One side of a helicopter's tail gearbox needs closing where the output shaft ends, and the same part must hold that shaft's end bearing, 15 x 32 x 9 mm. From the point where the two shafts cross, the case's flat face lies at 34 mm with a 56 mm bore and four M4 threads on a 65 mm circle, the bearing occupies 34 to 43 mm, and the shaft ends at 43 mm; a gear 41 mm in diameter at its back turns inside the bore up to 33.5 mm. The bearing brings about 375 N sideways and 280 N outward at 4,000 rpm, the case is filled with gear oil, rain falls on the outside, and one is needed for each of 30 aircraft a year.

The bearing must sit true to the case's bore, so spigot and bearing seat are turned in one clamping from 6061. The spigot is 55.97 mm across and 4 mm deep. It is a ring with a 46 mm bore, because the gear's 41 mm back turns inside it.

A 5 mm flange, 74 mm across, takes four M4 screws, which bear 70 N each, and sealant under it holds the oil. Round the bearing the wall is 9 mm thick. Behind it a 26 mm recess keeps the floor off the inner ring and leaves 1.5 mm to the shaft's end. The floor is 3.5 mm thick.

No tool can reach the bearing through a closed cap. Case, cap and bearing are therefore warmed by 80 K; the shaft goes into the warm case straight from a freezer at -18 °C, and the cap follows at once. The inner ring opens by 0.014 mm and the shaft shrinks by 0.007 mm, together 0.021 mm; a shaft 0.01 mm oversize in a bearing bored up to 0.008 mm under size needs 0.018 mm. The case must be as warm as the cap: the spigot grows by 0.11 mm to 56.08 mm, and would jam in a cold 56 mm bore. Anodising keeps off the weather.

CAD program (FreeCAD, mm):

```python
"""Closed cap."""

import math
import FreeCAD as App
import Part
from FreeCAD import Vector

CLEAR = {3: 3.4, 4: 4.5, 5: 5.5, 6: 6.6, 8: 9, 10: 11, 14: 15}  # ISO 273 clearance holes
N7 = -0.02
LEAD = -0.5  # in an outline: a corner with a lead-in chamfer
TAIL_FLAT = 34
CAP_PCD = 65
CAP_TOP = 39
CAP_RIM = [(32 + N7, 43.05), (32 + N7, TAIL_FLAT, LEAD), (46, TAIL_FLAT), (46, 30), (55.97, 30, LEAD), (55.97, TAIL_FLAT), (74, TAIL_FLAT), (74, CAP_TOP, LEAD), (50, CAP_TOP, 1)]
CLOSED_CAP = [*CAP_RIM, (50, 48, 3), (0, 48), (0, 44.5), (26, 44.5), (26, 43.05)]


def section(profile):
    """Half the section of a turned piece, from its diameters and heights; a third item rounds the corner, or chamfers it if negative."""
    corners = [Vector(p[0] / 2, 0, p[1]) for p in profile]
    marks = []
    for k, (corner, point) in enumerate(zip(corners, profile)):
        size = point[2] if len(point) > 2 else 0
        if size == 0:
            marks.append((corner, None, corner))
            continue
        a, b = [(corners[(k + step) % len(corners)] - corner).normalize() for step in (-1, 1)]
        half = a.getAngle(b) / 2
        cut = size / math.tan(half) if size > 0 else -size
        middle = corner + (a + b).normalize() * (size / math.sin(half) - size) if size > 0 else None
        marks.append((corner + a * cut, middle, corner + b * cut))
    edges = []
    for k, (start, middle, end) in enumerate(marks):
        if middle is not None:
            edges.append(Part.Arc(start, middle, end).toShape())
        elif (end - start).Length > 1e-6:
            edges.append(Part.makeLine(start, end))
        edges.append(Part.makeLine(end, marks[(k + 1) % len(marks)][0]))
    return Part.Face(Part.Wire(edges))


def ring(pcd, count, z, start=0):
    angles = [math.radians(start + 360 * k / count) for k in range(count)]
    return [Vector(pcd / 2 * math.cos(a), pcd / 2 * math.sin(a), z) for a in angles]


def drill(body, places, d, depth):
    """Holes under the places."""
    return body.cut([Part.makeCylinder(d / 2, depth, place - Vector(0, 0, depth)) for place in places])


CAP_SCREWS = ring(CAP_PCD, 4, CAP_TOP, 45)

cap = section(CLOSED_CAP).revolve(Vector(0, 0, 0), Vector(0, 0, 1), 360)
cap = drill(cap, CAP_SCREWS, CLEAR[4], CAP_TOP - TAIL_FLAT)

result = cap
Part.show(result)
```
